We need 60 doors a year to close the left half of a control cabinet's front, keep hands off live gear and let its warm air out, in a dry room where the cabinet is wiped down daily. Measured from the lower left corner of the frame opening, the opening is 590 mm high and the door's half ends at 440 mm, where a second door begins; the hinge axes stand 1 mm to the right and 6 mm in front of the door's face, with the hinges at heights of 87 and 503 mm. At its free edge the door must press about 1 mm into a foam strip whose face lies 15 mm behind the door's face, and there it also carries a 2 mm tongue that reaches behind the second door.

The door is a shallow tray of 1.5 mm stainless steel, punched on a turret and folded. At 436 x 584 mm it leaves 2.5 mm at the hinge side, 1.5 mm to the centre line and 3 mm above and below.

Four flanges stiffen the thin face. They make the tray 16 mm deep, so the free edge sinks 1 mm into the foam. Square notches of 4.5 mm leave the corners open, so the flanges fold without meeting and need no corner welds.

Air passes through two columns of thirteen louvres, each 95 mm long and standing 6 mm proud. Their mouths face down, so a wet cloth doesn't push water straight in. Each opens about 390 mm², or roughly 100 cm² in all. One louvre tool makes all 26, which suits 60 doors a year better than a die for the whole face.

The model, in CadQuery:

```python
"""Left door. The origin is the middle of its face, 220.5 mm to the right of the frame opening's lower left corner and 295 mm above it; X runs to the right, Y to the rear and Z up."""

import cadquery as cq

PANEL_T = 1.5
LOUVRE_L, LOUVRE_W, LOUVRE_H = 95, 18, 6
DOOR_W = 436
DOOR_H = 584
DOOR_D = 16
DOOR_LOUVRES = (140, 32, 2, 13)
DOOR_NOTCH = 3 * PANEL_T
BEND_R = {1.5: 1.5, 2: 2, 3: 4, 4: 5, 5: 7}  # inside radius by sheet thickness


def folded(width, depth, length, t):
    """A sheet folded to a channel along Z, with its face on y = 0 and its flanges toward the rear."""
    inside = (
        cq.Workplane("XY", origin=(0, t, 0))
        .box(width - 2 * t, depth - t, length, centered=(True, False, True))
        .edges("|Z and <Y")
        .fillet(BEND_R[t])
    )
    return (
        cq.Workplane("XY")
        .box(width, depth, length, centered=(True, False, True))
        .edges("|Z and <Y")
        .fillet(BEND_R[t] + t)
        .cut(inside)
    )


def louvres(pitch_x, pitch_z, columns, rows):
    """Hoods pressed out of the face y = 0 toward the front, open downward."""
    hood = cq.Solid.makeWedge(
        LOUVRE_L, LOUVRE_H, LOUVRE_W,
        LOUVRE_H, LOUVRE_W, LOUVRE_L - LOUVRE_H, LOUVRE_W,
        pnt=cq.Vector(-LOUVRE_L / 2, 0, -LOUVRE_W / 2),
    ).rotate(cq.Vector(0, 0, 0), cq.Vector(1, 0, 0), 90)
    return (
        cq.Workplane("XZ")
        .rarray(pitch_x, pitch_z, columns, rows)
        .eachpoint(lambda loc: hood.moved(loc), useLocalCoordinates=True)
    )


def door_tray():
    """A louvred face with four flanges and open corners."""
    sides = folded(DOOR_W, DOOR_D, DOOR_H - 2 * DOOR_NOTCH, PANEL_T)
    ends = folded(DOOR_H, DOOR_D, DOOR_W - 2 * DOOR_NOTCH, PANEL_T).rotate((0, 0, 0), (0, 1, 0), 90)
    hoods = louvres(*DOOR_LOUVRES)
    return sides.union(ends).union(hoods).cut(hoods.translate((0, PANEL_T, 0)))


result = door_tray()
```
